A fixed table on top of a hollow spindle, round which a carousel of cans turns. It carries the carousel's motor and three devices.

Datum is the spindle's axis; sizes are in mm.
- Spindle: 40 outside, 20 bore for cables, four M5 threads on a 15 radius.
- A plastic conduit, 19.9 outside, lines the bore and stands 3 above the table, to keep the cables off metal edges.
- Motor at (0, 135): 5.4 kg, 73 pilot, four M6 screws in a 69.6 square. It must shift 2 each way along y to tension its belt.
- The belt pulls with up to 250 N, 21 below the table.
- Can sensor, 24 across, hangs through at (-95, -25), on M4 at ±20 in y.
- Home sensor, 30 across, hangs through at (65, -80), on M4 at ±28.
- Ioniser stands at (170, -35), on M4 at ±40.
- One M4 earth screw.
- Cans pass at a radius of 262.
- 20 a year.

The devices are spread unevenly, so the table is an irregular plate that goes only where they are. Its farthest corner stays within 242 mm of the axis, 20 mm inside the passing cans. I mill it from 10 mm 6061 and paint it black. The earth screw's M4 thread is at (95, 30). The thread and a 12 mm spot round it on the top face are masked from the paint, which would insulate the earth lug.

The motor decides the thickness. Its weight is 53 N at 115 mm from the spindle's edge, and the belt adds 250 N at 26 mm below mid-plate: 6.1 + 6.5 = 12.6 N m. If only 80 mm of width works, that is 12,600 / (80 x 10² / 6) = 9.5 N/mm².

For the belt, the pilot hole and the four screw holes are slots, 4 mm longer than wide along y. The pilot still guides the motor sideways, so it stays in line as it slides. The middle hole is 20.5 mm, so that the 19.9 mm conduit passes through it with 0.3 mm to spare all round. The sensors' holes are 1 mm larger than their bodies.

The model, in FreeCAD:

```python
"""Centre table."""

import math
import FreeCAD as App
import Part
from FreeCAD import Vector

UP = Vector(0, 0, 1)
ORIGIN = [Vector(0, 0, 0)]
CLEAR = {3: 3.4, 4: 4.5, 5: 5.5, 6: 6.6, 8: 9, 10: 11, 12: 13.5, 16: 17}
SPINDLE_BORE = 20
SPINDLE_TOP_R = 15
CENTRE_T = 10
BELT_TAKE_UP = 4
STEPPER_AT = (0, 135)
STEPPER_HOLES = 69.6
TABLE_EARTH = (95, 30)
LIGHT_BAR_AT, READER_AT, IONISER_AT = (-95, -25), (65, -80), (170, -35)
CENTRE_UNITS = {"Canister sensor": (LIGHT_BAR_AT, 20), "Home sensor": (READER_AT, 28), "Ioniser": (IONISER_AT, 40)}  # place, screws


def corners(width, height, z=0, about=(0, 0)):
    return [Vector(about[0] + i * width / 2, about[1] + j * height / 2, z) for i in (-1, 1) for j in (-1, 1)]


def ring(radius, count, z=0, start=0, about=(0, 0)):
    turns = [math.radians(start + 360 * k / count) for k in range(count)]
    return [Vector(about[0] + radius * math.cos(a), about[1] + radius * math.sin(a), z) for a in turns]


def prism(points, length, corner=0):
    points = [Vector(x, y, 0) for x, y in points]
    solid = Part.Face(Part.makePolygon(points + points[:1])).extrude(UP * length)
    if corner:
        upright = [e for e in solid.Edges if e.BoundBox.ZLength > length / 2]
        solid = solid.makeFillet(corner, upright)
    return solid


def drill(d, depth, points=ORIGIN):
    """Plain holes; at a thread's diameter, holes that are tapped right through."""
    return [Part.makeCylinder(d / 2, depth, p) for p in points]


def slot(width, travel, depth, place):
    """A slot along y, with its middle at the place."""
    r, h = width / 2, travel / 2
    a, b = place + Vector(r, -h, 0), place + Vector(r, h, 0)
    c, d = place + Vector(-r, h, 0), place + Vector(-r, -h, 0)
    outline = Part.Wire([
        Part.LineSegment(a, b).toShape(),
        Part.Arc(b, place + Vector(0, h + r, 0), c).toShape(),
        Part.LineSegment(c, d).toShape(),
        Part.Arc(d, place + Vector(0, -h - r, 0), a).toShape(),
    ])
    return Part.Face(outline).extrude(UP * depth)


part = prism([(-118, -60), (40, -125), (225, -90), (225, 20), (55, 90), (55, 188), (-55, 188), (-118, 10)], CENTRE_T, corner=15)
cuts = drill(SPINDLE_BORE + 0.5, CENTRE_T)
cuts += drill(CLEAR[5], CENTRE_T, ring(SPINDLE_TOP_R, 4))
# a NEMA 34 flange slides here to tension the belt
for width, places in ((73.4, [Vector(*STEPPER_AT, 0)]), (7.2, corners(STEPPER_HOLES, STEPPER_HOLES, 0, STEPPER_AT))):
    cuts += [slot(width, BELT_TAKE_UP, CENTRE_T, p) for p in places]
cuts += drill(25, CENTRE_T, [Vector(*LIGHT_BAR_AT, 0)])
cuts += drill(4, CENTRE_T, [Vector(*TABLE_EARTH, 0)])
cuts += drill(31, CENTRE_T, [Vector(*READER_AT, 0)])
cuts += drill(CLEAR[4], CENTRE_T, [p for place, radius in CENTRE_UNITS.values() for p in ring(radius, 2, 0, 90, place)])

result = part.cut(cuts)
Part.show(result)
```
